Under the stop block of a robot's elbow lies a packing piece, which is what we need here. Angles and radii count from the elbow's axis, on the housing's flat face; the angles run clockwise as one looks at that face. The block is 25 mm thick and covers 5° to 65°. Two M12 screws at 30.5° and 39.5° and two 16 mm dowels at 22° and 48°, all at 158.5 mm radius, pass through the packing into the housing; the dowels alone carry the stop's 30 kN. A reducer flange fills the face out to 140 mm. The arm's lug sweeps past 8 mm above the face and should meet at least 20 mm of the block's thickness. After a crash the block is renewed while the packing stays on; the housing has an M6 thread at 118° and the same radius for this. Oily air; 120 a year.

The height has two limits. Lying straight on the face, the block would meet the lug over only 25 - 8 = 17 mm. A 5 mm plate raises that to 22 mm and still leaves 3 mm under the lug where it sweeps over.

The shape is a strip of a ring, 145 to 172 mm in radius, which clears the reducer's flange by 5 mm. It runs from 4° to 127°, well past the block, to reach the M6 thread. A screw there holds it when the block is off. That screw is countersunk, because the lug passes above it.

The dowel holes are 17.5 mm for 16 mm pins. With that clearance the blow goes from block to housing through the dowels and never pushes on the packing, which is only squeezed by the M12 screws. S235 is plenty for that. It is laser-cut, tumbled and blackened.

The part in build123d (millimetres):

```python
"""Stop arc: z = 0 lies on the housing's face, the block on +z. The housing's angles run clockwise seen from +z, so they are negative here."""

import math
from collections import namedtuple
from build123d import *

X, Y, Z = Vector(1, 0, 0), Vector(0, 1, 0), Vector(0, 0, 1)
ORIGIN, DRILL_POINT = Vector(0, 0, 0), 140
Holes = namedtuple("Holes", "points way d depth kind sink tip", defaults=("through", None, DRILL_POINT))
Stop = namedtuple("Stop", "ring span thickness pad radius height")
Pad = namedtuple("Pad", "d length proud thread stud")


def polar(radius, angle):
    return radius * math.cos(math.radians(angle)), radius * math.sin(math.radians(angle))


def spots(centre, way, offsets):
    """Points on the face square to way; an offset counts along the two other axes in the order x, y, z."""
    u, v = [axis for axis in (X, Y, Z) if abs(axis.dot(way)) < 0.5]
    return [Vector(centre) + u * a + v * b for a, b in offsets]


def holes(centre, way, offsets, *sizes, **words):
    return Holes(spots(centre, way, offsets), way, *sizes, **words)


STOCK = 3
LEAD_IN = 0.8
PITCH = {3: 0.5, 4: 0.7, 5: 0.8, 6: 1.0, 8: 1.25, 10: 1.5, 12: 1.75, 16: 2.0, 20: 2.5}
TAP_DRILL = {3: 2.5, 4: 3.3, 5: 4.2, 6: 5.0, 8: 6.8, 10: 8.5, 12: 10.2, 16: 14.0, 20: 17.5}
CLEAR = {3: 3.4, 4: 4.5, 5: 5.5, 6: 6.6, 8: 9, 10: 11, 12: 13.5, 16: 17.5, 20: 22}
SUNK_HEAD = 2.24  # ISO 10642: a head is 2.24 diameters across
STOP_RING, STOP_ARC_SPAN, STOP_ARC = (145, 172), (4, 127), 5
J3_STOP = Stop((STOP_RING[0], 183), (5, 65), 25, Pad(24, 30, 7, 6, 10), sum(STOP_RING) / 2, 14)
BLOCK_BOLT_PLACES, BLOCK_PINS = ([polar(J3_STOP.radius, sum(J3_STOP.span) / 2 + side * angle) for side in (-1, 1)] for angle in (4.5, 13))  # two dowels take the blow
STOP_ARC_BOLTS = BLOCK_BOLT_PLACES, [polar(J3_STOP.radius, 118)]
STOP_ARC_HOLES = [holes(Z * STOP_ARC, Z, [(x, -y) for x, y in centres], CLEAR[d], STOP_ARC, *head)
                  for centres, d, *head in ((BLOCK_BOLT_PLACES, 12), (STOP_ARC_BOLTS[1], 6, "countersunk", (SUNK_HEAD * 6, 0)), (BLOCK_PINS, 16))]


def at(origin, way=Z, across=None):
    """A place whose z points along way."""
    return Location(Plane(origin, z_dir=way) if across is None else Plane(origin, across, way))


def outline(points):
    """A face through corners (u, v), rounded where a corner is (u, v, radius)."""
    with BuildSketch() as sketch:
        Polygon(*[p[:2] for p in points], align=None)
        for p in points:
            if len(p) == 3:
                fillet(sketch.vertices().sort_by_distance(p[:2])[0], p[2])
    return sketch.sketch.face()


def spin(profile, centre=ORIGIN, way=Z, mode=Mode.ADD):
    """Revolves a profile (radius, height) about the line through centre along way."""
    revolve(at(centre, way) * (Plane.XZ * outline(profile)), Axis(centre, way), mode=mode)


def hole_profile(h):
    """Half the section of a hole; a blind one ends in its drill's point."""
    r, above = h.d / 2, 2 * STOCK + 2
    point = lambda d, depth: [(d / 2, -depth), (0, -depth - d / 2 / math.tan(math.radians(h.tip / 2)))]
    if h.kind == "face":
        return [(0, above), (r, above), (r, 0), (0, 0)]
    if h.kind == "countersunk":
        return [(0, 0), (h.sink[0] / 2, 0), (r, r - h.sink[0] / 2), (r, -h.depth), (0, -h.depth)]
    if h.kind == "seat":
        return [(0, 0), (r + LEAD_IN, 0), (r, -LEAD_IN), (r, -h.depth), (0, -h.depth)]
    mouth = [(0, above), (h.sink[0] / 2, above), (h.sink[0] / 2, -h.sink[1]), (r, -h.sink[1])] if h.sink else [(0, 0), (r, 0)]
    if h.kind == "tap":
        return mouth + [(r, -h.depth), (TAP_DRILL[h.d] / 2, -h.depth)] + point(TAP_DRILL[h.d], h.depth + 2 * PITCH[h.d])
    return mouth + (point(h.d, h.depth + 0.6) if h.kind == "ream" else [(r, -h.depth), (0, -h.depth)])


def drill(*patterns):
    cutters = []
    for h in patterns:
        with BuildPart(mode=Mode.PRIVATE) as cutter:
            spin(hole_profile(h))
        cutters += [at(p, h.way) * cutter.part for p in h.points]
    if cutters:
        add(cutters, mode=Mode.SUBTRACT)


def arc_sector(radii, span):
    """Part of a ring round the reducer, between two angles of the housing."""
    start, end = span
    with BuildSketch() as sector:
        with BuildLine():
            arcs = [CenterArc((0, 0), radius, -end, end - start) for radius in radii]
            for k in (0, 1):
                Line(arcs[0] @ k, arcs[1] @ k)
        make_face()
    return sector.sketch.face()


with BuildPart() as stop:
    extrude(arc_sector(STOP_RING, STOP_ARC_SPAN), STOP_ARC, Z)
    drill(*STOP_ARC_HOLES)

result = stop.part
```
